A toothed belt along the side of a robot's forearm drives the wrist's bending axis, J5. It needs a dust- and splash-proof cover that continues the forearm's shape and takes knocks.

Datum, mm: J5 axis on the forearm's flat rim. u points to the tip, v across, w outward.

- Rim: eight M4 threads, 10 deep, at u/v −158/±55.5, −86/±42, −40/±39 and 37/±38. A gasket takes 0.8.
- Forearm body ends at u −177, where it is 134 wide and stands 13 above the rim. The cheek under J5 is 128 long and 108 wide, from u −68 to 60.
- Belt loop: radius 22 round u −140, w up to 7; pulley of radius 27 round J5, w up to 9.
- Cables climb a ramp from u −72 and cross J5 within radius 28, w up to 19.3.
- Removed for belt service. 400 a year.

The cover has two levels: a low part over the belt, flush with the forearm at 13 mm, and a rounded cap over J5, 25 mm above the rim, for the cables. One height throughout would make the whole side bulky.

Inside, the cap clears the cables by 1.2 mm and the low part clears the belt by 1.5 mm; the floor is 4.5 mm thick in the cap and along the middle of the low part, whose outside slopes away by 1.2° and leaves 3.8 mm at the pocket's sides. That is still a sound wall for sand casting and for knocks. Folded sheet could not follow the rounded forearm, and a die would cost too much for 400 a year. A356 casts such walls well and is light. The walls lean by 2 to 3°, to leave the mould.

The rim is milled flat to press the gasket. Eight counterbores of 8 mm sink the M4 heads, 5 mm deep in the low part and 8.5 mm in the cap, so little stands out to catch; on the low part's rounded edges the heads still show on one side. The cover begins 0.6 mm from the forearm's body, so that paint does not jam it. A sand casting can stray by more than the gap, so this end is cast 3 mm too long and milled in one clamping with the rim, and the holes are drilled from it.

The part in FreeCAD (millimetres):

```python
"""Belt cover, as it stands on the forearm: the brief's datum is at x = 680, y = -72, z = 0; u is x, v is z and w is -y."""

import math
import FreeCAD as App
import Part
from FreeCAD import Vector

Y = Vector(0, 1, 0)


def box(u0, u1, v0, v1, r=0):
    return [(u0, v0, r), (u1, v0, r), (u1, v1, r), (u0, v1, r)]


FORE = 680                      # x of the J5 axis
DRAFT, STOCK = 1.2, 3           # sand casting: degrees, and machining stock
SQUEEZED = 0.8
CLEAR = {3: 3.4, 4: 4.5, 5: 5.5, 6: 6.6, 8: 9, 10: 11, 12: 13}
FORE_ROWS = [(214, -58, 56, 66, 31, 31), (300, -64, 56, 66, 36, 34), (420, -77, 55, 66, 32, 32), (505, -85, 54, 67, 16, 30), (570, -85, 53, 59, 16, 28), (625, -85, 53, 45, 16, 24), (660, -85, 53, 41, 16, 22)]  # x, y0, y1, half height, near and far corner
SEAM_X = 503
SEAM_GAP = 0.6                  # from the forearm's body to the cover's milled end
RIM_Y = -72
CAP = (FORE - 68, FORE + 60, -54, 54, 46)
CAP_Y = -97
RIM_TAPS = [(x, side * high / 2) for x, high in ((522, 111), (594, 84), (FORE - 40, 78), (FORE + 37, 76)) for side in (1, -1)]
COVER5_Y = RIM_Y - SQUEEZED
NOSE_HOLES = [Vector(x, FORE_ROWS[-1][1], z) for x, z in RIM_TAPS[:4]]
CAP_HOLES = [Vector(x, CAP_Y, z) for x, z in RIM_TAPS[4:]]


def outline(points, radii):
    """A closed wire through the points, with its corners rounded to the radii."""
    ends = []
    for k, (p, r) in enumerate(zip(points, radii)):
        if not r:
            ends.append((p,))
            continue
        a = (points[k - 1] - p).normalize()
        b = (points[(k + 1) % len(points)] - p).normalize()
        half = a.getAngle(b) / 2
        middle = (a + b).normalize()
        ends.append((p + a * (r / math.tan(half)), p + middle * (r * (1 / math.sin(half) - 1)), p + b * (r / math.tan(half))))
    edges = []
    for this, following in zip(ends, ends[1:] + ends[:1]):
        if len(this) > 1:
            edges.append(Part.Arc(*this).toShape())
        if (this[-1] - following[0]).Length > 1e-6:
            edges.append(Part.LineSegment(this[-1], following[0]).toShape())
    return Part.Wire(edges)


def prism(u0, u1, v0, v1, r, start, end, taper):
    """A rounded box from one y to another; it narrows on the way."""
    wires = []
    for y in (start, end):
        d = abs(y - start) * math.tan(math.radians(taper))
        corners = box(u0 + d, u1 - d, v0 + d, v1 - d, r - d)
        wires.append(outline([Vector(u, y, v) for u, v, _ in corners], [c[2] for c in corners]))
    return Part.makeLoft(wires, True, True)


def drill(at, d, depth, sunk):
    """Tools for a pattern of counterbored holes that run in along +Y; sunk is the counterbore's diameter and depth."""
    tools = []
    for p in at:
        bore = Part.makeCylinder(sunk[0] / 2, sunk[1] + 2, p - Y * 2, Y)
        tools.append(bore.fuse(Part.makeCylinder(d / 2, depth, p, Y)))
    return tools


def section(x, y0, y1, h, near, far):
    """A rounded outline whose sides lean in from the parting at z = 0."""
    lean = h * math.tan(math.radians(DRAFT))
    points = [(y1, 0), (y1 - lean, h), (y0 + lean, h), (y0, 0), (y0 + lean, -h), (y1 - lean, -h)]
    return outline([Vector(x, y, z) for y, z in points], [0, far, near, 0, near, far])


def eased(rows, count):
    """Rows at even steps, on curves that pass through the given ones and never overshoot them."""
    rates = [[(v - u) / (b[0] - a[0]) for u, v in zip(a, b)] for a, b in zip(rows, rows[1:])]
    slopes = [rates[0], *([2 * p * q / (p + q) if p * q > 0 else 0 for p, q in zip(a, b)] for a, b in zip(rates, rates[1:])), rates[-1]]
    for i in range(count):
        s = rows[0][0] + (rows[-1][0] - rows[0][0]) * i / (count - 1)
        k = max(k for k in range(len(rows) - 1) if rows[k][0] <= s)
        h = rows[k + 1][0] - rows[k][0]
        t = (s - rows[k][0]) / h
        yield [(1 + 2 * t) * (1 - t) ** 2 * a + t * (1 - t) ** 2 * h * p + t * t * (3 - 2 * t) * b + t * t * (t - 1) * h * q for a, b, p, q in zip(rows[k], rows[k + 1], slopes[k], slopes[k + 1])]


# The whole forearm with its belt cover on
fore_shell = Part.makeLoft([section(*row) for row in eased(FORE_ROWS, 16)], True, False, False, 8)

cap = prism(*CAP, COVER5_Y + STOCK, CAP_Y, 2)
cap = cap.makeFillet(3, [e for e in cap.Edges if abs(e.CenterOfMass.y - CAP_Y) < 1e-3])

pockets = [
    prism(511, FORE, -32, 32, 14, COVER5_Y + STOCK + 1, -80.5, 3),
    prism(FORE - 60, FORE + 33, -33, 33, 24, COVER5_Y + STOCK + 1, CAP_Y + 4.5, 3),
]

# milled with the rim; the holes are drilled from this end
end_x = SEAM_X + SEAM_GAP
milled = Part.makeBox(760 - end_x, COVER5_Y + 100, 160, Vector(end_x, -100, -80))

cover = fore_shell.fuse(cap).common(milled).removeSplitter()
for pocket in pockets:
    cover = cover.cut(pocket)
cover = cover.cut(drill(NOSE_HOLES, CLEAR[4], 16, (8, 5)) + drill(CAP_HOLES, CLEAR[4], 28, (8, 8.5)))

result = cover.removeSplitter()
Part.show(result)
```
